A toothed belt drives a robot's elbow. This part closes the belt's inner side against leaves; a separate cover closes the rest.

Datum: elbow axis, x toward the drive shaft, z outward from the gearbox's face.
- Drive shaft boss: 22 mm across at x 215, shifting ±1.5 mm when the belt is tensioned.
- Belt from z 9 to 34, inner faces 25 mm from the centre line; pulley flanges 60.5 mm across from z 7.5.
- Elbow cheek: 26 mm radius, tapering to 38 mm wide at x 48, then straight to x 101. Its top is at z 6.5, with M4 threads at x 76.5, y ±11.5.
- Tensioning rod, M6, along y 0 from x 101 to 184, rising to z 2.5; nuts up to x 113, turned with a 10 mm spanner when tray and belt are on; a lug at x 184 to 190, 33 mm wide at z 0 and tapering to 14 mm at z 6.5, which shifts with the drive shaft.
- Cover: 31.5 mm inside radius round x 0 and x 216.5, the drive shaft's outermost place, top inside at z 42, screws at (76.5, 0) and (168, 18).
- 10 a year.

The tray lies in a plane that the cheek, rod, nuts, lug and shaft all cross. It is a 1.5 mm floor with openings for each, and with a bridge and posts on top. Sintered PA12 makes that in one piece, without a mould for ten a year.

- The floor follows the belt's loop at 32.7 mm radius. A rim of 31.2 mm, 3 mm high, centres the cover and ends below the pulley flanges.
- The opening round the cheek has 0.5 mm of play. A bridge crosses the cheek at z 6.5 to 9 and takes two M4 screws. It is 45 mm long, so it fits between the belt's strands.
- The tray is fixed only to the cheek. The shaft's opening is a slot, 23 mm wide and 3 mm longer than that, so the gearbox can shift when the belt is tensioned.
- Two 8 mm posts rise to z 42 for the cover's tapping screws.
- The opening for the nuts is 26 mm wide, y ±13. The head of a 10 mm spanner is about 22 mm, so it has 2 mm of room on each side. An opening of 18 mm would clear the nuts but miss the spanner by 4 mm, and the belt couldn't be tensioned with the tray on.

The model, in CadQuery:

```python
"""Belt tray."""

import math
import cadquery as cq


def sin(angle):
    return math.sin(math.radians(angle))


def cos(angle):
    return math.cos(math.radians(angle))


SOCKET_PLAY = 0.3
ELBOW_BEARING = (15, 28, 7, 19.2)
UPPER = 460
BEVEL_CUBE = 50
ELBOW_TEETH = 18
ELBOW_PITCH = 10
ELBOW_BELT = 610
ELBOW_PULLEY_H = 32
BEVEL_X = UPPER - (ELBOW_BELT - ELBOW_TEETH * ELBOW_PITCH) / 2
PLUG_FLANGE = 6
TAKE_UP = 1.5
BELT_GUARD_R, BELT_GUARD_WALL, BELT_TRAY_T, BELT_LIP = 31.5, 1.2, 1.5, 3  # the cover's wall is nearer to the belt than a tooth is high, so the belt can't jump
PLUG_ROOT = BEVEL_X + BEVEL_CUBE / 2 + PLUG_FLANGE
ELBOW_PLATE_W = 38
ELBOW_PLATE_L = 101
ELBOW_SCREWS, ELBOW_SCREW_Z = (62, 91), 11.5
CHEEK_R = 26
CHEEK_IN = 23
CHEEK_OUT = 31.5
CHEEK_STEP = 48
ELBOW_PULLEY_Y = CHEEK_IN + ELBOW_BEARING[2]
CAP_T = 4
CLEAR = {2.5: 2.9, 3: 3.4, 4: 4.5, 5: 5.5, 6: 6.6}


def tangent(point, centre, r, hand):
    """Where a line from point touches the circle."""
    dx, dy = point[0] - centre[0], point[1] - centre[1]
    angle = math.degrees(math.atan2(dy, dx) + hand * math.acos(r / math.hypot(dx, dy)))
    return centre[0] + r * cos(angle), centre[1] + r * sin(angle)


def block(x0, x1, y0, y1, z0, z1):
    return cq.Workplane("XY", origin=(x0, y0, z0)).box(x1 - x0, y1 - y0, z1 - z0, centered=False)


def loop(r, centres, height):
    """The outline round two wheels, extruded along z."""
    return cq.Workplane("XY").center(centres / 2, 0).slot2D(centres + 2 * r, 2 * r).extrude(height)


BEVEL_END = BEVEL_CUBE / 2
BRIDGE_X = sum(ELBOW_SCREWS) / 2
BELT_SPAN, BELT_ROOM, BRIDGE_T = UPPER - BEVEL_X + TAKE_UP, ELBOW_PULLEY_Y + ELBOW_PULLEY_H + CAP_T + 1 - BEVEL_END, 2.5
BRIDGE_Z, BRIDGE_SCREWS, BELT_POSTS = CHEEK_OUT - BEVEL_END, [(BRIDGE_X, y) for y in (-ELBOW_SCREW_Z, ELBOW_SCREW_Z)], [(BRIDGE_X, 0), (168, 18)]


def make_belt_tray():
    """Closes the belt's inner side, round cheek and gearbox."""
    r, lip, half, flange = BELT_GUARD_R + BELT_GUARD_WALL, BELT_GUARD_R - SOCKET_PLAY, ELBOW_PLATE_W / 2 + 0.5, UPPER - PLUG_ROOT
    cheek = CHEEK_R + 0.5

    bridge = block(BRIDGE_X - 7, BRIDGE_X + 7, -half - 3, half + 3, 0, BRIDGE_Z + BRIDGE_T).edges("|Z").fillet(2)
    posts = cq.Workplane("XY").pushPoints(BELT_POSTS).circle(4).extrude(BELT_ROOM)
    tray = (
        loop(lip, BELT_SPAN, BELT_TRAY_T + BELT_LIP)
        .cut(loop(lip - BELT_GUARD_WALL, BELT_SPAN, BELT_TRAY_T + BELT_LIP))
        .union(loop(r, BELT_SPAN, BELT_TRAY_T))
        .union(bridge)
        .union(posts)
        .faces(">Z").workplane(origin=(0, 0, 0))
        .pushPoints(BELT_POSTS).hole(2.3, 11)
    )

    elbow = (
        cq.Workplane("XY")
        .moveTo(ELBOW_PLATE_L + 0.5, -half)
        .lineTo(CHEEK_STEP, -half)
        .lineTo(*tangent((CHEEK_STEP, -half), (0, 0), cheek, -1))
        .threePointArc((-cheek, 0), tangent((CHEEK_STEP, half), (0, 0), cheek, 1))
        .lineTo(CHEEK_STEP, half)
        .lineTo(ELBOW_PLATE_L + 0.5, half)
        .close()
        .extrude(BRIDGE_Z)
    )
    plug = block(
        flange - 2 * TAKE_UP, flange + PLUG_FLANGE + 2 * TAKE_UP, -BEVEL_END + 4, BEVEL_END - 4, 0, BELT_TRAY_T
    ).edges("|Z").fillet(1)
    shaft = cq.Workplane("XY").center(UPPER - BEVEL_X, 0).slot2D(23 + 2 * TAKE_UP, 23).extrude(BELT_TRAY_T)
    screws = (
        cq.Workplane("XY", origin=(0, 0, BRIDGE_Z))
        .pushPoints(BRIDGE_SCREWS).circle(CLEAR[4] / 2).extrude(BRIDGE_T)
    )
    return (
        tray.cut(elbow)
        .cut(block(ELBOW_PLATE_L, ELBOW_PLATE_L + 15, -13, 13, 0, BELT_TRAY_T))  # the jack's nuts, and the spanner's head round them
        .cut(block(ELBOW_PLATE_L, flange, -3.5, 3.5, 0, BELT_TRAY_T))
        .cut(plug)
        .cut(shaft)
        .cut(screws)
    )


result = make_belt_tray()
```
